- Job: hold one 96-well microplate on a shaker platform, pressed in from above and pulled out with one gloved hand.
- Datum: centre of the holder, on the platform's top face.
- Platform: M5 tapped holes at x ±30.5, y ±30.5 mm. Bought M5 x 8 screws go in from above, heads 9 mm across and 1.5 mm high; they mustn't touch the plate.
- Plate: centred, 127.76 mm along x, 85.48 mm along y, each up to 0.5 mm over or under. Grip flanges 6.10 and 7.62 mm high; a 2.41 mm flange need only be kept captive. Catch a plate 3 mm off centre.
- Loads: 2.4 N sideways from shaking, in any direction; 90 N from a hand leaning on the plate.
- Room: 150 x 105 mm.
- Surroundings: -10 to 60 °C, humid, spills, ethanol; autoclave at 121 °C.
- 2,000 a year.

The plate varies by 1 mm, so the walls have to be springs. I cut the tray from 0.4 mm half-hard 304 stainless by laser and bend up six tabs, two a side and one an end. Their ridges rest 127.06 and 84.78 mm apart, 0.2 mm under the smallest plate, and 6.05 mm above the floor, where they meet both taller flanges. A low flange snaps in beneath them.

The largest plate moves each ridge 0.6 mm. A 10 mm window through each root bend leaves two 5 mm roots, which lowers the force. Lips flared 30° catch a plate 3.7 mm off centre or more.

Four cups, drawn 2 mm deep in a press tool, sink the screw heads 0.5 mm below the floor and serve as feet. Under a leaning hand the floor can sag only 2 mm before the platform stops it. Round bites in the long sides let fingers pinch the plate. Brushing rounds the outer edges for gloves, and the steel stays bare for the autoclave.

The model, in CadQuery:

```python
"""Tray. The floor's top face, on which the plate stands, is z = 0."""

from math import acos, cos, degrees, isclose, radians, sin
import cadquery as cq

PLATE_L, PLATE_W = 127.76, 85.48
GRIP = 0.35  # how far each ridge stands inside that base at rest, so that it presses on the smallest plate too
T = 0.4  # thin enough for the tabs to spring over the plate's whole tolerance
EDGE_R = T / 5  # as far as brushing rounds the cut edges of this strip
FLOOR_L, FLOOR_W, CORNER_R = 130.4, 87.4, 4
FINGER_R, FINGER_BLEND = 15, 5
TAB_W, TAB_PITCH = 20, 71
BEND_R, LEG, LEAN = 0.8, 5, 9
LIP, FLARE, LIP_R = 8.4, 30, 3
WINDOW_W, WINDOW_PAST, WINDOW_UP, WINDOW_R = 10, 1.4, 0.8, 0.7  # it passes the bend into the floor and up the leg
NOTCH_W, NOTCH_PAST, NOTCH_R = 1.6, 1.2, 0.6
CUP_PITCH, CUP_SEAT, CUP_DEPTH, CUP_R, RIM_R = 61, 10, 2, 2, 1.2
HOLE_D = 5.5
LEG_WAY = cq.Vector(-sin(radians(LEAN)), 0, cos(radians(LEAN)))
LEG_OUT = cq.Vector(cos(radians(LEAN)), 0, sin(radians(LEAN)))
LEG_FOOT = cq.Vector(0, 0, BEND_R) + LEG_OUT * BEND_R
RIDGE = LEG_FOOT + LEG_WAY * LEG + (LEG_OUT - cq.Vector(1, 0, 0)) * (BEND_R + T)
WINDOW_TOP = LEG_FOOT + LEG_WAY * WINDOW_UP
ROOT_X = PLATE_L / 2 - GRIP - RIDGE.x
ROOT_Y = PLATE_W / 2 - GRIP - RIDGE.x
TABS = [(ROOT_X, 0, 0), (TAB_PITCH / 2, ROOT_Y, 90), (-TAB_PITCH / 2, ROOT_Y, 90),  # x, y and the way that it faces
        (-ROOT_X, 0, 180), (-TAB_PITCH / 2, -ROOT_Y, 270), (TAB_PITCH / 2, -ROOT_Y, 270)]
TAB_PLACES = [cq.Location((x, y, 0), (0, 0, 1), turn) for x, y, turn in TABS]
CUPS = [(x, y, 0) for x in (-CUP_PITCH / 2, CUP_PITCH / 2) for y in (-CUP_PITCH / 2, CUP_PITCH / 2)]
CUP_SLOPE = degrees(acos(1 - CUP_DEPTH / (CUP_R + RIM_R)))  # where the wall turns into the rim


def around(centre, radius, angle):
    """The point of the XZ plane at this radius and angle from the centre."""
    return centre.x + radius * cos(radians(angle)), centre.z + radius * sin(radians(angle))


def floor_plate():
    """The floor up to the root bends, with finger cut-outs, relief notches and the inner edges of the windows."""
    window = (
        cq.Workplane("XY")
        .rect(2 * WINDOW_PAST, WINDOW_W)
        .extrude(-T)
        .edges("|Z")
        .fillet(WINDOW_R)
    )
    notches = (
        cq.Workplane("XY")
        .pushPoints([(TAB_W / 2 - NOTCH_PAST, side * (TAB_W + NOTCH_W) / 2) for side in (-1, 1)])
        .slot2D(TAB_W, NOTCH_W)
        .extrude(-T)
    )
    opening = (
        cq.Workplane("XY")
        .center(TAB_W / 2, 0)
        .rect(TAB_W, TAB_W + NOTCH_W)
        .extrude(-T)
        .union(window)
        .union(notches)
    )
    fingers = (
        cq.Workplane("XY")
        .pushPoints([(0, -FLOOR_W / 2), (0, FLOOR_W / 2)])
        .circle(FINGER_R)
        .extrude(-T)
    )

    floor = cq.Workplane("XY").rect(FLOOR_L, FLOOR_W).extrude(-T)
    for place in TAB_PLACES:
        floor = floor.cut(opening.val().moved(place))
    corners = "(<X or >X) and (<Y or >Y)"
    mouths = f"(|Z and (<X or >X or <Y or >Y)) exc ({corners})"
    return (
        floor
        .edges(mouths).fillet(NOTCH_R)
        .edges(f"|Z and ({corners})").fillet(CORNER_R)
        .cut(fingers)
        .edges("|Z").filter(lambda edge: abs(edge.Center().x) < FINGER_R + 1)
        .fillet(FINGER_BLEND)
    )


def spring_tab():
    """Root bend with its window, inward leg, ridge and flared lip; x points out of the tray."""
    bend = cq.Vector(0, 0, BEND_R)
    ridge = LEG_FOOT + LEG_WAY * LEG + LEG_OUT * (BEND_R + T)
    tip = ridge + cq.Vector(sin(radians(FLARE)), 0, cos(radians(FLARE))) * LIP
    bend_mid = (LEAN - 90) / 2
    ridge_mid = 180 + (LEAN - FLARE) / 2
    window = (
        cq.Workplane(cq.Plane(WINDOW_TOP - LEG_WAY * (WINDOW_W / 2), LEG_WAY, LEG_OUT))
        .box(WINDOW_W, WINDOW_W, 4 * BEND_R)
        .edges(cq.selectors.ParallelDirSelector(LEG_OUT))
        .fillet(WINDOW_R)
    )
    return (
        cq.Workplane("XZ", origin=(0, TAB_W / 2, 0))
        .moveTo(0, 0)
        .threePointArc(around(bend, BEND_R, bend_mid), around(bend, BEND_R, LEAN))
        .lineTo(*around(ridge, BEND_R + T, 180 + LEAN))
        .threePointArc(around(ridge, BEND_R + T, ridge_mid), around(ridge, BEND_R + T, 180 - FLARE))
        .lineTo(*around(tip, BEND_R + T, 180 - FLARE))
        .lineTo(*around(tip, BEND_R, 180 - FLARE))
        .lineTo(*around(ridge, BEND_R, 180 - FLARE))
        .threePointArc(around(ridge, BEND_R, ridge_mid), around(ridge, BEND_R, 180 + LEAN))
        .lineTo(*around(bend, BEND_R + T, LEAN))
        .threePointArc(around(bend, BEND_R + T, bend_mid), (0, -T))
        .close()
        .extrude(TAB_W)
        .faces(">Z").edges("not |Y").fillet(LIP_R)
        .cut(window)
    )


def cup_form(under=0):
    """The hollow of a screw cup; with under = T its outside, which is a foot of the tray."""
    wall = cq.Vector(CUP_SEAT / 2, 0, CUP_R - CUP_DEPTH)
    rim = wall + cq.Vector(sin(radians(CUP_SLOPE)), 0, -cos(radians(CUP_SLOPE))) * (CUP_R + RIM_R)
    return (
        cq.Workplane("XZ")
        .moveTo(0, -CUP_DEPTH - under)
        .lineTo(CUP_SEAT / 2, -CUP_DEPTH - under)
        .threePointArc(around(wall, CUP_R + under, CUP_SLOPE / 2 - 90), around(wall, CUP_R + under, CUP_SLOPE - 90))
        .threePointArc(around(rim, RIM_R - under, CUP_SLOPE / 2 + 90), (rim.x, -under))
        .lineTo(0, -under)
        .close()
        .revolve(360, (0, 0, 0), (0, 1, 0))
    )


tray, tab, foot, hollow = floor_plate(), spring_tab(), cup_form(T), cup_form()
for place in TAB_PLACES:
    tray = tray.union(tab.val().moved(place))


def is_across(edge):
    """Whether the edge is as long as the strip is thick."""
    return isclose(edge.Length(), T, abs_tol=1e-5)


cut_faces = tray.faces("not |Z").filter(lambda face: any(is_across(edge) for edge in face.Edges()))
tray = cut_faces.edges().filter(lambda edge: not is_across(edge)).fillet(EDGE_R)  # all cut edges are rounded, for gloved hands

hole = cq.Workplane("XY").circle(HOLE_D / 2).extrude(-2 * CUP_DEPTH)
for cup in CUPS:
    tray = tray.union(foot.translate(cup)).cut(hollow.translate(cup)).cut(hole.translate(cup))

result = tray
```
